A kiosk's hollow steel column carries its upper body on a piece in the column's top. 1,000 a year, for indoor use. Datum: the middle of the column's top, x across, y to the rear.

- Column inside: 249.0 mm wide at the top and 248.6 mm at 4.8 mm below it; 77.0 mm deep. Its front corners have an inside radius of 10 mm.
- The upper body is held by four M6 screws from above at (±90, ±22), and located by two 4 mm dowels at (±68, 0). It must sit square.
- Leads pass at (0, 0) through a rubber grommet in the body's floor. Its 30 mm rim hangs 2 mm below that floor.
- Cooling air rises through 24 mm openings in the floor at (±40, 0).
- Load: about 13 kg, and 77 N m fore and aft from a push at the top.

The push decides the thickness. Between screw rows 44 mm apart, 77 N m pulls 875 N on each screw, 16.5 mm from the welded edge. Over a 40 mm width, 4.76 mm plate sees 875 × 16.5 / 151 = 96 MPa. Sheet of 1.5 mm would see about ten times that and yield.

S235 plate, laser-cut, suits a flat piece with round holes. It is 248.2 × 77.0 mm, which leaves 0.2 mm at each side for the weld. Its front corners follow the column's 10 mm radius.

The four 8 mm holes seat the pilots of M6 weld nuts on the underside, so nothing has to be tapped. The dowel holes are 3.97 mm, a press fit. The laser leaves them out, and they are drilled and reamed in a jig after welding, since the weld would pull them out of place and a reamer only follows the hole it finds. The middle hole is 34 mm and clears the grommet's rim by 2 mm all round. Two 24 mm holes continue the air openings.

The part in CadQuery (millimetres):

```python
"""Top plate. z = 0 is its underside, 4.76 mm below the column's top."""

import cadquery as cq

SHEET = 1.52  # the column's wall, 16 gauge steel
PLATE_T = 4.76
CORNER_R = 10 + SHEET  # outside radius of the column's front corners
WELD_GAP = 0.2  # between pieces that are set into each other and welded
WELD_NUT = {6: (8, 0.75, 10, 5), 8: (10.5, 0.9, 14, 6.5)}  # DIN 929: hole, pilot height, across flats, height
DOWEL_D = 4
DOWEL_SEAT = DOWEL_D - 0.03
GROMMET_ROOM = 34
COLUMN_W, COLUMN_TOP_W, COLUMN_D, COLUMN_H = 200, 252, 80, 654
WAIST_BOLTS, WAIST_DOWEL_X, WAIST_AIR_X, WAIST_AIR_D = (180, 44), 68, 40, 24


def pair(x, y=0):
    return [(-x, y), (x, y)]


def column_half(height):
    return (COLUMN_W + (COLUMN_TOP_W - COLUMN_W) * height / COLUMN_H) / 2


def column_section(height):
    """What fits inside the column at this height."""
    return 2 * (column_half(height) - SHEET - WELD_GAP), COLUMN_D - 2 * SHEET


width, depth = column_section(COLUMN_H - PLATE_T)

plate = (
    cq.Workplane("XY")
    .box(width, depth, PLATE_T, centered=(True, True, False))
    .edges("|Z and <Y")
    .fillet(CORNER_R - SHEET)
    .edges("|Z and >Y")
    .fillet(3)
)

# The holes of a bolted and dowelled joint, round its cable way.
plate = (
    plate.faces(">Z")
    .workplane(origin=(0, 0, 0))
    .hole(GROMMET_ROOM)
    .rarray(*WAIST_BOLTS, 2, 2)
    .hole(WELD_NUT[6][0])
    .pushPoints(pair(WAIST_DOWEL_X))
    .hole(DOWEL_SEAT)
    .pushPoints(pair(WAIST_AIR_X))
    .hole(WAIST_AIR_D)
)

result = plate
```
